The propeller of a small quadcopter and its gear wheel share one upright shaft: 400,000 a year, four per craft. Heights in mm above the pod's rim.

- Sintered bushes, 2 mm bore: z −2.4 to 0.6 and z 15 to 18. Lift, 0.8 N at most, has to be taken on the underside of the upper one, and that contact fixes the gear's height.
- Gear wheel: plastic, pressed on from below; bore 2.14, z 6.1 to 14.2, where its top must stop.
- Propeller hub: pushed on from above; bore 1.93, closing to two flats 1.47 apart from z 24.7 to its top at 28.8. It must not sink lower.
- Retaining washer DIN 6799 1.5, 0.4 thick, on top of the hub.
- The propeller's cap leaves room up to z 30.1.

Torque reaches 10.9 mN·m at 5,700 rpm. Use is dry, with grease from assembly only.

Everything on this shaft is located by height, so the shaft carries the shoulders. A collar, 3.4 mm across and 0.8 mm thick, lies between wheel and upper bush. The wheel is pressed up against its lower face; its upper face runs on the bush and takes the lift. Its pressure there is below 0.2 MPa.

The journals are 1.96 mm, 0.04 mm under the bushes' bore. Below the collar a 2.2 mm knurl grips the wheel by 0.06 mm. Two flats, 1.5 mm apart, begin at z 24.7; they turn the hub, and their ends stop it. A 0.45 mm groove above the hub takes the washer.

Torque hardly matters: even a 1.5 mm round core would see 16 × 10.9 / (π × 1.5³) = 16 MPa.

Stainless 304 needs no plating. At 400,000 a year the blank is headed from wire, which forms collar and flats without chips. The knurl is rolled. The groove crosses the flats, where rolling would push metal out over them, so it is turned. Only the journals are ground.

The model, in CadQuery:

```python
"""Rotor shaft."""

import cadquery as cq

HIGH_BUSH_Z = 15
JOURNAL_D = 1.96
WHEEL_SEAT_D = 2.2
COLLAR_D = 3.4
COLLAR_T = 0.8
COLLAR_Z = HIGH_BUSH_Z - COLLAR_T  # lift holds the steel collar against the upper bush, which sets the depth of the mesh
SHAFT_LOW, WHEEL_SEAT_LOW, SHAFT_TOP = -2.9, 6.5, 30
FLATS = 1.5
FLATS_Z = 24.7
CLIP_BORE = 1.5
GROOVE_W = 0.45
HUB_Z = 23.2
HUB_T = 2
EYE_T = 3.4
EYE_PLAY = 0.1
CAP_Z = HUB_Z + HUB_T + EYE_T + 2 * EYE_PLAY

SHAFT_PROFILE = [  # radius, height; knurled in the wheel
    (0, SHAFT_LOW), (JOURNAL_D / 2 - 0.3, SHAFT_LOW), (JOURNAL_D / 2, SHAFT_LOW + 0.3), (JOURNAL_D / 2, WHEEL_SEAT_LOW - 0.4), (WHEEL_SEAT_D / 2, WHEEL_SEAT_LOW),
    (WHEEL_SEAT_D / 2, COLLAR_Z), (COLLAR_D / 2, COLLAR_Z), (COLLAR_D / 2, HIGH_BUSH_Z), (JOURNAL_D / 2, HIGH_BUSH_Z),
    (JOURNAL_D / 2, CAP_Z), (CLIP_BORE / 2, CAP_Z), (CLIP_BORE / 2, CAP_Z + GROOVE_W), (JOURNAL_D / 2, CAP_Z + GROOVE_W),
    (JOURNAL_D / 2, SHAFT_TOP - 0.3), (JOURNAL_D / 2 - 0.3, SHAFT_TOP), (0, SHAFT_TOP)]

shaft = cq.Workplane("XZ").polyline(SHAFT_PROFILE).close().revolve(360, (0, 0, 0), (0, 1, 0))

flats = (
    cq.Workplane("XY", origin=(0, 0, FLATS_Z))
    .pushPoints([(0, 0.75 * FLATS), (0, -0.75 * FLATS)])
    .rect(4, FLATS / 2)
    .extrude(SHAFT_TOP - FLATS_Z)
)

result = shaft.cut(flats)
```
